A scaffold lift climbs a ladder-like rail, and its lowest section stands on a 6 mm base plate. I need the two upright members at the back of that section. They stand 112 mm apart between centres, 55 mm behind the centres of the front members, and give the ladder its depth.

Measured from the ground, each starts on top of the base plate and ends level with the section's top at 790 mm, where the next section lands. Short ties join it to the front at 230, 390, 600 and 775 mm. The lift's overhang bends the rail by up to 680 Nm, and I want these two to be able to take all of it as push or pull. The section stands outdoors in rain and frost and is carried by hand. The base plate has a 12 mm drain hole centred under each member. We need 200 a year.

The bending becomes a force along the member: 680 Nm over 55 mm is 12.4 kN, or 6.2 kN on each. A 20 x 20 x 1.5 mm square tube has 111 mm² of section, so it sees 56 MPa. That is moderate for 6061-T6, even beside a weld.

Buckling doesn't govern. The longest free length is the 224 mm between the base plate and the lowest tie, about 30 times the tube's radius of gyration of 7.6 mm. A solid bar of the same area would be only 10.5 mm square and far more slender. Square faces also let the ties butt flat against it.

The finished length is 784 mm, the 790 mm less the base plate. I saw the tube a little long and mill the top after the section is welded, because weld shrinkage would otherwise leave the joint uneven. It has no holes of its own, as rain that gets in at the top runs out through the drain hole in the base plate.

The model, in FreeCAD:

```python
"""Ground chord: one of the section's two rear uprights. z = 0 is the top of the base plate, 6 mm above the ground."""

import FreeCAD as App
import Part
from FreeCAD import Vector

REAR_TUBE = (20, 20, 1.5)
GROUND_TOP = 790
BASE_PLATE = (220, 120, 6)

w, h, wall = REAR_TUBE
length = GROUND_TOP - BASE_PLATE[2]

outer = Part.makeBox(w, h, length, Vector(-w / 2, -h / 2, 0))
bore = Part.makeBox(w - 2 * wall, h - 2 * wall, length, Vector(-w / 2 + wall, -h / 2 + wall, 0))

result = outer.cut(bore)
Part.show(result)
```
